Lamps sit on the upper end of a telescopic stand, on a standard 5/8 in spigot: 15.875 mm in diameter. Sockets are 44 mm deep, with a 16 mm bore and a mouth 28.6 mm across that needs a flat shoulder to rest on. An M6 locking screw comes in from the side, 19 mm above that shoulder, and must also stop the lamp from lifting off when slightly loose. Below, the part is welded to a steel tube, 25 mm outside with a 1.2 mm wall. An O-ring of 3 mm section is stretched round the joint and needs a face above it, because it lands on a collar when the tube drops. Air must escape upward through the part as the tube slides in. The load is 100 N, up to 50 mm off centre. Make 3,000 a year for outdoor use.

I turn it in one piece from mild steel bar, so spigot, shoulder and weld end run true. The spigot is 42 mm long, which leaves 2 mm free at the end of the 44 mm socket, and it stands on a 24 mm shoulder.

A neck 12.5 mm in diameter and 12 mm wide is centred on the locking screw. A slightly loose screw still catches its edge. The off-centre load gives 5 N m, or 28 MPa in the neck with its 6 mm vent.

Below, a 22.35 mm plug locates the tube. An 18 mm bore thins the wall at the weld to 3.5 mm, within three times the tube's 1.2, so both sides heat alike. The vent opens into this bore and lets the air out. A 31 mm flange backs the O-ring; a second ring of 29 mm sits above it. The weld is dressed flush, because it enters the collar when the tube is right down; black chrome goes on after that.

The part in CadQuery (millimetres):

```python
"""Top pin. z = 0 is the underside of the 31 mm flange, and z points up; the shoulder under the lamp lies at z = 14."""

from math import radians, tan
import cadquery as cq

TOP_D = 25
TUBE_WALL = 1.2
PLUG_L = 25
PLUG_PLAY = 0.25
WELD_STEP = 4
TOP_PIN_VENT, TOP_PIN_BORE, TOP_PIN_BORE_Z = 6, 18, 5
BABY_D, BABY_L, NECK_D, NECK_W, NECK_Z = 15.875, 42, 12.5, 12, 19  # 5/8 in baby pin
PIN_RINGS = [(31, 3), (25, 4), (29, 3), (24, 4)]  # diameter and height, upward
PIN_SHOULDER = sum(h for _, h in PIN_RINGS)


def turned(outline):
    """The solid of an outline of (diameter, z) about the z axis."""
    return (
        cq.Workplane("XZ")
        .polyline([(d / 2, z) for d, z in outline])
        .close()
        .revolve(360, (0, 0, 0), (0, 1, 0))
    )


def grooved(body, grooves):
    for d, z, width in grooves:
        body = body.cut(cq.Workplane("XY", origin=(0, 0, z)).circle(50).circle(d / 2).extrude(width))
    return body


def plug(tube_d, flange_z, way):
    """A pin's outline from the end inside the tube to the flange."""
    d = tube_d - 2 * TUBE_WALL - PLUG_PLAY
    return [(across, flange_z + way * z) for across, z in ((d - 1.5, PLUG_L), (d, PLUG_L - 2), (d, WELD_STEP), (tube_d, WELD_STEP), (tube_d, 0))]


def drill_step(d, z, pilot):
    """A drilled bore that ends at z, and the drill's cone up to a smaller bore."""
    return [(d, z), (pilot, z + (d - pilot) / 2 * tan(radians(20)))]


(RING_1, H_1), (RING_GAP, H_2), (RING_2, H_3), (SHOULDER_D, _) = PIN_RINGS
TOP_PIN_H = PIN_SHOULDER + BABY_L
TOP_PIN_TIP = [(BABY_D - 2, TOP_PIN_H), (BABY_D, TOP_PIN_H - 1), (BABY_D, PIN_SHOULDER), (SHOULDER_D - 1, PIN_SHOULDER), (SHOULDER_D, PIN_SHOULDER - 0.5),
               (SHOULDER_D, H_1 + H_2 + H_3), (RING_2 - 2, H_1 + H_2 + H_3), (RING_2, H_1 + H_2 + H_3 - 1), (RING_2, H_1), (RING_1, H_1 - 1), (RING_1, 1)]
TOP_PIN_PLUG = [*plug(TOP_D, 0, -1), (RING_1 - 2, 0)]
TOP_PIN_GROOVES = [(NECK_D, PIN_SHOULDER + NECK_Z - NECK_W / 2, NECK_W), (RING_GAP, H_1, H_2)]

inside = [(TOP_PIN_BORE, -PLUG_L), *drill_step(TOP_PIN_BORE, TOP_PIN_BORE_Z, TOP_PIN_VENT), (TOP_PIN_VENT, TOP_PIN_H)]

result = grooved(turned([*TOP_PIN_PLUG, *TOP_PIN_TIP[::-1], *inside[::-1]]), TOP_PIN_GROOVES)
```
